- Gives a pool-cleaning robot its grip on wet tile and liner, on floors and walls.
- Rolling radius: 90 mm.
- Datum: the wheel's axis and the back edge of the hub's rim.
- Rim: 165.2 mm across at the back, 164.5 at the front edge, 33 mm further out. Its inside radius is 80, open behind. Nine even notches, 6.2 wide and 7.8 deep, cut through it from the front edge.
- A cap 134.6 across sits on the hub, level with the rim's front edge.
- Behind: gear teeth of radius 82 start 7.5 mm behind the datum. Around: a fixed arch leaves radius 92 at the datum and widens outward.
- Torque 2.5 N m, peak 4.6. Up to 68 N of weight on land.
- Chlorinated water, sun, 5 to 40 °C.
- A dealer must be able to change it by hand.
- 80,000 a year.

Soft TPE grips wet tile, and it is elastic enough to be stripped off its mould core and pulled over the rim without glue.

The bore is 0.3 mm smaller than the rim on the radius, so the tyre sits tight. I don't trust that fit with the drive when it is wet. Nine keys, 6 mm wide and 7.5 deep, drop into the rim's notches; at 4.6 N m each takes only about 6 N. Six short lips reach 1.6 mm behind the rim's back edge and stop the tyre from walking off outward. A side wall covers the rim's front and ends at radius 68, just outside the cap.

Fifty round knobs, about 3.3 mm high, stand on a band some 4.4 mm thick. They run straight across and taper slightly outward, so the mould opens along the axle without slides.

The part in FreeCAD (millimetres):

```python
"""Tyre. Z is the wheel's axis and points outward; the back edge of the hub's rim lies at z = 15.5."""

import FreeCAD as App
import Part
from FreeCAD import Vector
from math import radians, tan

WALL = 2.5
DRAFT, FIT_DRAFT = 1.0, 0.6
LEAN = tan(radians(FIT_DRAFT))
WHEEL_R = 90
TYRE_IN, TYRE_OUT = 13, 52
TYRE_BEVEL = (3.5, 1.5)  # round its side: wide, deep
TREAD_R, TYRE_MOUTH_R, RIM_R = 86.5, 68, 82.6
KNOBS, KNOB_R = 50, 5
TYRE_STRETCH, TYRE_KEYS, TYRE_KEY, TYRE_TURN = 0.3, 9, (6, 7.5), 2.5  # keys in the hub's rim: count, width and depth, angle from a knob
HUB_FACE = 48.5


def turned(points):
    """A solid of revolution round Z, from corners (radius, z)."""
    corners = [Vector(r, 0, z) for r, z in points]
    face = Part.Face(Part.makePolygon(corners + corners[:1]))
    return face.revolve(Vector(0, 0, 0), Vector(0, 0, 1), 360)


def oblong(length, width, x, z):
    """A rectangular wire centred on (x, 0, z)."""
    corners = [Vector(x + sx * length / 2, sy * width / 2, z) for sx, sy in ((1, 1), (-1, 1), (-1, -1), (1, -1))]
    return Part.makePolygon(corners + corners[:1])


def slab(x0, x1, y0, y1, z0, z1):
    return Part.makeBox(x1 - x0, y1 - y0, z1 - z0, Vector(x0, y0, z0))


def turns(shape, count, start=0):
    """Copies of the shape, evenly round Z."""
    return [shape.rotated(Vector(0, 0, 0), Vector(0, 0, 1), start + k * 360 / count) for k in range(count)]


def tread(z):
    return TREAD_R + 0.2 - (z - TYRE_IN) * LEAN


bead, bore = TYRE_IN + WALL, RIM_R - TYRE_STRETCH
tyre = turned([(0, TYRE_IN), (tread(TYRE_IN), TYRE_IN), (tread(TYRE_OUT - TYRE_BEVEL[1]), TYRE_OUT - TYRE_BEVEL[1]),
               (TREAD_R - TYRE_BEVEL[0], TYRE_OUT), (0, TYRE_OUT)])

knob_height = TYRE_OUT - 2.5 - TYRE_IN
knob = Part.makeCone(KNOB_R, KNOB_R - knob_height * LEAN, knob_height, Vector(WHEEL_R - KNOB_R, 0, TYRE_IN))
knob = knob.makeFillet(2.5, [e for e in knob.Edges if e.CenterOfMass.z > TYRE_OUT - 3])
tyre = tyre.multiFuse(turns(knob, KNOBS)).removeSplitter()

tyre = tyre.cut(turned([(0, TYRE_IN), (bore + WALL * LEAN, TYRE_IN), (bore - (HUB_FACE - bead) * LEAN, HUB_FACE),
                        (TYRE_MOUTH_R, HUB_FACE), (TYRE_MOUTH_R, HUB_FACE + 1.8), (TYRE_MOUTH_R + 4, TYRE_OUT), (0, TYRE_OUT)]))

# Keys carry the drive, and six lips catch behind the hub's rim
key_top, key_end = HUB_FACE + 0.5, HUB_FACE - TYRE_KEY[1]
narrowing = 2 * (key_top - key_end) * tan(radians(DRAFT))
key = Part.makeLoft([oblong(3.4, TYRE_KEY[0], RIM_R - 0.9, key_top),
                     oblong(3.4 - narrowing, TYRE_KEY[0] - narrowing, RIM_R - 0.9, key_end)], True, True)
lip = slab(RIM_R - 1.6, RIM_R + 1, -3.5, 3.5, TYRE_IN, bead)
tyre = tyre.multiFuse(turns(key, TYRE_KEYS, TYRE_TURN) + turns(lip, 6)).removeSplitter()

result = tyre
Part.show(result)
```
